- Leads air from the fan down a culture chamber's back wall to a water pan, and out forward over the water.
- Datum: back wall, floor, centreline.
- Hangs on two wall pins, 162 mm either side and 475 mm up: neck 5 mm across and 1.4 mm long, head 8 mm. It must lift off by hand.
- Fan cover above: a channel 300 wide and 50 deep, open at the bottom, 495.5 mm up. It comes off first.
- Pan below: rim 297 mm wide, top 34 mm up, back edge at the wall. The duct centres it.
- Pan cover: turns on two pins that stand on the duct's sides, 150 mm either side, 36 mm from the wall, 71 mm up.
- A lamp shade, its top 61 mm up, runs forward beneath.
- Three shelves stop against the duct's front, 50 mm from the wall.
- Humid air at 37 °C, dry heat at 180 °C, 70 % ethanol.
- 2,000 a year.

The duct has to guide air, centre the pan and come off without tools. The chamber's back wall can serve as its fourth side, so an open channel is enough, and both its faces can be wiped. It is punched and bent from 0.8 mm 304 stainless, then electropolished. This stands the damp and 180 °C, and weighs about 444 × 432 × 0.8 × 7.9 × 10⁻⁶ = 1.2 kg.

The channel is 300 wide and 50 deep, to meet the fan cover, pivot pins and shelves. It is 432 high, which leaves 0.5 mm below the fan cover and 2 mm above the lamp shade.

Flanges of 22 mm lie on the wall and carry the keyholes. The 13 mm eye passes the pin's 8 mm head; the 6 mm slot holds behind it. Lifting by 5.5 mm frees the duct.

Each side wall runs on 38 mm below the channel as a cheek. The cheeks stand 298.4 mm apart inside, so the pan has 0.7 mm of play a side. They also close the sides of the outlet, so the air leaves forward.

CAD program (CadQuery, mm):

```python
"""Duct.

The origin is on the centreline, at the channel's front face and lower edge, 63 mm above the chamber's floor.
Y runs back to the wall at DUCT_D, and Z runs up. DUCT_Z and HANGER_Z count from 165 mm below the chamber's floor.
"""

import cadquery as cq

THIN = 0.8
DUCT_W = 300
DUCT_D = 50
DUCT_Z = 228
DUCT_H = 432
HANGER_X = 162
HANGER_Z = (640, 785)
NECK_D = 5
EYE_D = 13
EYE_DROP = 7.5
EYE_SLOT = 6


def duct_channel(height, hanger):
    half, deep, edge = DUCT_W / 2, DUCT_D - THIN, HANGER_X + 10
    inner = half - THIN
    duct = (
        cq.Workplane("XY")
        .polyline([
            (-edge, deep), (-half, deep), (-half, 0), (half, 0), (half, deep), (edge, deep),
            (edge, DUCT_D), (inner, DUCT_D), (inner, THIN), (-inner, THIN), (-inner, DUCT_D), (-edge, DUCT_D),
        ])
        .close()
        .extrude(height)
    )

    # bends: inside radius THIN, outside radius 2 * THIN
    bends = duct.edges("|Z").filter(lambda e: abs(e.Center().x) < HANGER_X)
    duct = bends.filter(lambda e: THIN / 2 < e.Center().y < DUCT_D - THIN / 2).fillet(THIN)
    bends = duct.edges("|Z").filter(lambda e: abs(e.Center().x) < HANGER_X)
    duct = bends.filter(lambda e: not THIN / 2 < e.Center().y < DUCT_D - THIN / 2).fillet(2 * THIN)

    # keyholes
    eyes = [(s * HANGER_X, hanger - EYE_DROP) for s in (-1, 1)]
    necks = [(s * HANGER_X, hanger + (NECK_D / 2 - EYE_DROP) / 2) for s in (-1, 1)]
    keyholes = (
        cq.Workplane("XZ", origin=(0, DUCT_D, 0))
        .pushPoints(eyes)
        .circle(EYE_D / 2)
        .extrude(THIN)
        .union(
            cq.Workplane("XZ", origin=(0, DUCT_D, 0))
            .pushPoints(necks)
            .slot2D(NECK_D / 2 + EYE_DROP, EYE_SLOT, 90)
            .extrude(THIN)
        )
    )
    return duct.cut(keyholes)


# cheeks that centre the pan under the duct
cheeks = (
    cq.Workplane("XY")
    .pushPoints([(s * (DUCT_W - THIN) / 2, DUCT_D / 2, -19) for s in (-1, 1)])
    .box(THIN, DUCT_D - 6, 38)
)

result = duct_channel(DUCT_H, HANGER_Z[0] - DUCT_Z).union(cheeks)
```
